Between the two decks of a quadcopter, 25 mm apart, a block closes the nose and props up the camera bracket. From the middle of the block's lower rear edge, x ahead and z up, the decks end at x = 11 and are 92 mm wide there; the bracket, 62 mm wide and 2 thick, lies against the upper deck, is screwed to it at x = -9 and carries a 0.37 kg camera head at x = 48, so that a 15 g landing presses about 155 N onto the block's front edge. M3 screws arrive at x = 5, y = ±17, from below with 6 mm of thread and from above with 4.5, the upper ones undone at every service, and the camera's cables pass at z = 12.8 through a grommet for a 12 mm hole in 2 mm sheet, with a 16 mm flange.

Threads that are undone at every service call for metal, so the block is milled from aluminium 6061-T6 and anodised. It measures 88 x 25 x 11 mm.

A seat 2 mm deep and 62.4 wide lets the bracket lie flush under the upper deck.

Most of the inside does no work. Three pockets, 9 mm deep, are milled from the rear and take out about 28 g. They leave a front wall 2 mm thick, which is also the panel that the grommet needs. The middle pocket, 24 x 19 mm, has room for its 16 mm flange. Under the bracket that wall carries 155 N on 62 x 2 mm, little more than 1 MPa.

Solid ribs 10 mm wide remain between the pockets, centred on the screws. Each is tapped M3 from below and from above, 7.5 mm deep. The corner radius of 3.5 mm lets a 6 mm cutter clear the pockets.

The part in FreeCAD (millimetres):

```python
"""Nose block. About the middle of its lower rear edge."""

import FreeCAD as App
import Part
from FreeCAD import Vector

DECK_T = 2
DECK_GAP = 25
NOSE_GROMMET = (12, 8, 16)
NOSE_SCREW = (151, 17)
NOSE_X, NOSE_HALF, NOSE_CORNER, BRACKET_PLAY = (146, 157), 44, 1, 0.2
NOSE_POCKETS, NOSE_POCKET_H, NOSE_POCKET_DEPTH, NOSE_POCKET_R = [(0, 24), (31.5, 19), (-31.5, 19)], 19, 9, 3.5
NOSE_WAY, NOSE_WAY_Z, NOSE_TAP, NOSE_DRILL = NOSE_GROMMET[0], 12.8, 7.5, 10
BRACKET_HALF = 31


def both(*points):
    """Each point, and its mirror image on the right side."""
    return [(x, side * y) for x, y in points for side in (1, -1)]


def rods(d, z0, z1, at=((0, 0),)):
    """Upright cylinders from z0 to z1."""
    return [Part.makeCylinder(d / 2, abs(z1 - z0), Vector(x, y, min(z0, z1))) for x, y in at]


def block(xs, ys, zs):
    return Part.makeBox(xs[1] - xs[0], ys[1] - ys[0], zs[1] - zs[0], Vector(xs[0], ys[0], zs[0]))


def edges_along_x(shape):
    return [e for e in shape.Edges if e.BoundBox.XLength > 1]


depth, screws = NOSE_X[1] - NOSE_X[0], both((NOSE_SCREW[0] - NOSE_X[0], NOSE_SCREW[1]))

nose = block((0, depth), (-NOSE_HALF, NOSE_HALF), (0, DECK_GAP))
nose = nose.makeChamfer(NOSE_CORNER, edges_along_x(nose))
nose = nose.cut(Part.makeCylinder(NOSE_WAY / 2, depth, Vector(0, 0, NOSE_WAY_Z), Vector(1, 0, 0)))
nose = nose.cut(block((0, depth), (-BRACKET_HALF - BRACKET_PLAY, BRACKET_HALF + BRACKET_PLAY), (DECK_GAP - DECK_T, DECK_GAP)))  # seat of the bracket

for y, width in NOSE_POCKETS:
    z = (DECK_GAP - DECK_T - NOSE_POCKET_H) / 2
    pocket = block((0, NOSE_POCKET_DEPTH), (y - width / 2, y + width / 2), (z, z + NOSE_POCKET_H))
    nose = nose.cut(pocket.makeFillet(NOSE_POCKET_R, edges_along_x(pocket)))

for z, way in ((0, 1), (DECK_GAP - DECK_T, -1)):
    for bore in rods(3, z, z + way * NOSE_TAP, screws) + rods(2.5, z, z + way * NOSE_DRILL, screws):
        nose = nose.cut(bore)

result = nose.removeSplitter()
Part.show(result)
```
